- Front and side walls of a box that parts mains and electronics from the hoses and pumps of a plate washer.
- Datum: x from the instrument's middle, y rearward, z from the bench.
- Floor top z 9.5, with M3 threads at (30, 97) and (135, 97). The rear panel's inner face, y 197.5, closes the back. Floor and panel are one galvanised sheet, painted and earthed, with a bend of 1.6 mm inside radius between them.
- Inside: circuit board x 16 to 120, power supply x 16 to 115 and y 110 to 192, mains inlet up to x 150.
- Outside: a pump motor ends at x 7.2; a carriage passes in front up to y 103, above z 31.
- A lid lies at z 128. Its front lip is screwed on with M3 at x 30 and 135, z 119.5.
- Leads for carriage, valves, motors and a spill sensor pass in 13 mm grommets; the display has a 14 x 7 socket.
- About 50 W runs inside. Hoses lie left and in front, none on the right.
- 1,500 a year.

Three walls from one sheet leave no joint at the two front corners that liquid could creep through. The folded sheet alone isn't tight, though: the reliefs beside the foot are open at the floor, 1.5 mm wide and 4.1 mm high, and the side walls end 0.3 mm short of the rear panel. So a bead of neutral silicone closes the wet sides, once the foot is screwed down and before the pumps go in: along the front wall's whole lower edge, from corner to corner with foot and reliefs, and along the left wall's lower and rear edges. At the rear edge it is pressed into the gap and wiped flush with the wall, because the pump motor stands only 1.3 mm away. The bulkhead is 1.5 mm steel, laser cut, bent at both sides and at the foot, and zinc plated.

The left wall stands at x 8.5, in the gap between the pump motor and the board. The front wall is at y 106.5, clear of the carriage. The right wall at 154.5 takes in the inlet. The foot points forward, flat on the floor, so its screws are reached from outside the box and lie below the carriage.

Leads enter on the left through three grommets, and in front through one. The display's socket sits high in the left wall. Its vents, eight slots of 28 x 3 mm, are in the right wall, where no hose runs.

The walls end at z 126.4, 1.6 mm under the lid, which leaves room for the lid's bends. Two clinch nuts in the front wall take the lid's screws.

The box surrounds the mains, so it must be earthed. If the foot lay on the floor's paint, only two M3 screws with nylon patches would join it to the earthed chassis, which is no sure bond. So zinc must lie on zinc: the chassis's designer is asked to mask the floor before it is painted, in a strip of 126 x 16 mm under the foot, from x 18.5 to 144.5 and y 92.5 to 108.5. The bond to the inlet's earth pin is then measured: 0.1 ohm at most.

The model, in CadQuery:

```python
"""Bulkhead. Front and sides of the box that parts the electrics from the wash bay and from every tube; only leads pass, through grommets and the display's socket."""

from math import cos, radians, sin
import cadquery as cq

DOWN, LEFT, RIGHT, FORE, AFT = (0, 0, -1), (-1, 0, 0), (1, 0, 0), (0, -1, 0), (0, 1, 0)
SHEET, SHEET_R = 1.52, 1.6
M3_CLEAR = 3.4
M3_CLINCH = 4.2
FOOT_H = 8
FLOOR = FOOT_H + SHEET
REAR = 199
VENT_PITCH = 8
BULKHEAD_X, BULKHEAD_Y, LID_Z = (8.5, 154.5), 106.5, 128
BULKHEAD_TOP, BOX_VENTS = LID_Z - SHEET_R, (152, 106)
BULKHEAD_SCREWS = [(x, 97) for x in (30, 135)]
LID_SCREWS = [(x, 119.5) for x in (30, 135)]
WIRE_WAYS, WIRE_HOLE = {"carriage": (122, 104), "valves": (152, 79), "motors": (122, 54)}, 13
SPILL_WAY = (112, 70)
DISPLAY_SOCKET, SOCKET_CUT = (152, 108), (14, 7)


def flange(start, out, up, width, leg, t=SHEET, r=SHEET_R):
    """A bend and its leg. start: the middle of the sheet's edge, on the face that becomes the outside."""
    plane = cq.Plane(origin=start, xDir=out, normal=cq.Vector(out).cross(cq.Vector(up)))
    arc = lambda radius, turn: (radius * sin(radians(turn)), r + t - radius * cos(radians(turn)))
    return (
        cq.Workplane(plane)
        .moveTo(0, 0)
        .threePointArc(arc(r + t, 45), (r + t, r + t))
        .lineTo(r + t, r + t + leg)
        .lineTo(r, r + t + leg)
        .lineTo(r, r + t)
        .threePointArc(arc(r, 45), (0, t))
        .close()
        .extrude(width / 2, both=True)
    )


PANEL_Y = REAR - SHEET
BEND = SHEET + SHEET_R
BULKHEAD_END = PANEL_Y - 0.3

(left, right), low = BULKHEAD_X, FLOOR + BEND
middle, foot = (left + right) / 2, right - left - 24

bulkhead = (
    cq.Workplane("XZ", origin=(0, BULKHEAD_Y, 0))
    .pushPoints([(middle, FLOOR)])
    .rect(right - left - 2 * BEND, BULKHEAD_TOP - FLOOR, centered=(True, False))
    .extrude(-SHEET)
    .pushPoints([(middle, FLOOR)])
    .rect(foot, BEND, centered=(True, False))
    .cutBlind(-SHEET)
    # reliefs beside the foot, closed with silicone once it is screwed down
    .pushPoints([(middle + side * (foot + SHEET) / 2, FLOOR) for side in (-1, 1)])
    .rect(SHEET, BEND + 1, centered=(True, False))
    .cutBlind(-SHEET)
    .pushPoints(LID_SCREWS)
    .circle(M3_CLINCH / 2)
    .cutBlind(-SHEET)
    .pushPoints([SPILL_WAY])
    .circle(WIRE_HOLE / 2)
    .cutBlind(-SHEET)
)

# the foot needs the floor's bare zinc under it, to earth the box
bulkhead = bulkhead.union(flange((middle, BULKHEAD_Y + SHEET, low), DOWN, FORE, foot, 12))
for x, out in ((left + BEND, LEFT), (right - BEND, RIGHT)):
    bulkhead = bulkhead.union(
        flange(
            (x, BULKHEAD_Y, (FLOOR + BULKHEAD_TOP) / 2),
            out,
            AFT,
            BULKHEAD_TOP - FLOOR,
            BULKHEAD_END - BULKHEAD_Y - BEND,
        )
    )
bulkhead = bulkhead.edges(">Y").edges("<Z").chamfer(2)

wire_ways = (
    cq.Workplane("YZ", origin=(left, 0, 0))
    .pushPoints(list(WIRE_WAYS.values()))
    .circle(WIRE_HOLE / 2)
    .extrude(SHEET)
)
socket = cq.Workplane("YZ", origin=(left, *DISPLAY_SOCKET)).rect(*SOCKET_CUT).extrude(SHEET)
# heat leaves on the dry side
vents = (
    cq.Workplane("YZ", origin=(right, *BOX_VENTS))
    .rarray(VENT_PITCH, 1, 8, 1)
    .slot2D(28, 3, 90)
    .extrude(-SHEET)
)
screws = (
    cq.Workplane("XY", origin=(0, 0, FLOOR))
    .pushPoints(BULKHEAD_SCREWS)
    .circle((M3_CLEAR + 0.4) / 2)
    .extrude(SHEET)
)

result = bulkhead.cut(wire_ways).cut(socket).cut(vents).cut(screws)
```
